- Supports the carrying run of a cleated belt that climbs at 30 degrees with returned stick packs, and holds the conveyor's two sides square to each other.
- The sides' inner faces are 312 mm apart, in 2 mm stainless sheet; this part joins them.
- The belt is 305 mm wide and 2 mm thick. It runs over two 63.5 mm drums, 1,620 mm apart between axes.
- The part's upper face lies 31.5 mm above the line through the axes.
- The lower drum can move 10 mm toward the upper one and 30 mm away, to set the tension.
- Belt and sticks weigh under 5 kg and slide over it for two shifts a day.
- 40 a year; wiped clean.

A sliding belt needs a smooth, unbroken face, so this is a plain rectangle with no holes or screws: 1,520 x 312 x 2 mm, laser-cut from 304.

The width fills the space between the sides, so the plate's long edges can be welded to them and it acts as a web that stops them racking. The 2 mm thickness matches the sides, which makes an even weld, and is ample for 5 kg spread over the length.

Each end stops 50 mm from its drum's axis. With the lower drum 10 mm inward, its surface comes to 41.8 mm, so 8 mm stays free. The upper face is 0.25 mm below the tops of the 63.5 mm drums.

The part in build123d (millimetres):

```python
"""Incline bed. x runs up the belt from the lower drum's axis; z = 0 is the upper face, 31.5 above the line through the axes."""

from build123d import *

Z = Vector(0, 0, 1)
SLIDER_T = 2
INCLINE_L = 1620
WIDE_FACE = 158
SIDE_T = 2
WIDE_IN = WIDE_FACE - SIDE_T
SLIDER_GAP = 50


def outline(points):
    """A polygon; a third number rounds that corner."""
    with BuildSketch() as sketch:
        Polygon(*[p[:2] for p in points], align=None)
        for radius in {p[2] for p in points if len(p) > 2}:
            corners = [Vector(p[:2]) for p in points if p[2:] == (radius,)]
            fillet([v for v in sketch.vertices() if any((Vector(v) - c).length < 1e-4 for c in corners)], radius)
    return sketch.sketch


def oblong(x0, x1, y0, y1, radius=0):
    return outline([p + (radius,) * bool(radius) for p in ((x0, y0), (x1, y0), (x1, y1), (x0, y1))])


def block(x0, x1, y0, y1, z0, z1, radius=0, mode=Mode.ADD):
    extrude(Pos(Z=z0) * oblong(x0, x1, y0, y1, radius), z1 - z0, dir=Z, mode=mode)


with BuildPart() as part:
    block(SLIDER_GAP, INCLINE_L - SLIDER_GAP, -WIDE_IN, WIDE_IN, -SLIDER_T, 0)

result = part.part
```
